- Rotating outer shell of a sealed centrifuge rotor, 6,300 rpm; it keeps spilled liquid in.
- Datum: rotor axis and the underside of the floor, z = 0.
- Floor clamped between two 86 mm faces, 2 mm apart, by six M5 screws on a 60 mm circle. It centres on a 43.97 mm sleeve that has a 0.6 mm root fillet at z = 0.
- Swinging buckets reach radius 174.3 at z = 82, 166 at z = 47 and 141 at z = 19; they dip to z = 7.
- It is slipped upward over a yoke 326 mm across.
- A lid, 355 mm across, has its flat brim at z = 139; a rubber seal on the bowl's rim fills the gap.
- Chamber: 400 mm across.
- Ethanol, neutral detergent, steam at 121 °C.
- Quantity: 600 a year.

A round shell at 600 a year suits spinning, which wants an even wall and easy radii. Aluminium 5052-H32 is spun as rolled and needs no heat treatment afterwards that could warp it. The wall is 2 mm; its own spin stresses it to 2,680 x (0.18 x 660)² = 38 MPa.

At 362 mm outside, the wall clears the buckets by 4.7 mm. The 60 mm bottom corner follows their sweep. The top stands at 135 mm, 4 mm under the lid's brim, which is the seal's room.

The rim turns inward over a 6 mm shoulder to an opening of 342 mm. That lip holds back liquid thrown to the wall and gives the seal an edge to grip, and it still passes the yoke with 8 mm a side. The 44 mm centre hole is countersunk below to clear the sleeve's fillet.

The model, in CadQuery:

```python
"""Bowl."""

import cadquery as cq

SLEEVE_D = 44
FLANGE_ROOT = 0.6
BOLT_CIRCLE = 60
BOLTS = 6
M5_CLEAR = 5.5
BOWL_R, BOWL_H, BOWL_CORNER, BOWL_SHOULDER = 181, 135, 60, 6
BOWL_WALL, LIP_R = 2, 171

cavity = (
    cq.Workplane("XY", origin=(0, 0, BOWL_WALL))
    .circle(BOWL_R - BOWL_WALL)
    .extrude(BOWL_H - 2 * BOWL_WALL)
    .edges("<Z")
    .fillet(BOWL_CORNER - BOWL_WALL)
    .edges(">Z")
    .fillet(BOWL_SHOULDER - BOWL_WALL)
)

bowl = (
    cq.Workplane("XY")
    .circle(BOWL_R)
    .extrude(BOWL_H)
    .edges("<Z")
    .fillet(BOWL_CORNER)
    .edges(">Z")
    .fillet(BOWL_SHOULDER)
    .cut(cavity)
)

bowl = (
    bowl.faces(">Z")
    .workplane(origin=(0, 0, 0))
    .hole(2 * LIP_R, BOWL_WALL)  # the lip that is left holds back spilled liquid
)

bowl = (
    bowl.faces("<Z")
    .workplane(origin=(0, 0, 0))
    .cskHole(SLEEVE_D, SLEEVE_D + 2 * FLANGE_ROOT, 90, depth=BOWL_WALL)
)

bowl = (
    bowl.faces("<Z")
    .workplane(origin=(0, 0, 0))
    .polarArray(BOLT_CIRCLE / 2, 0, 360, BOLTS)
    .hole(M5_CLEAR)
)

result = bowl
```
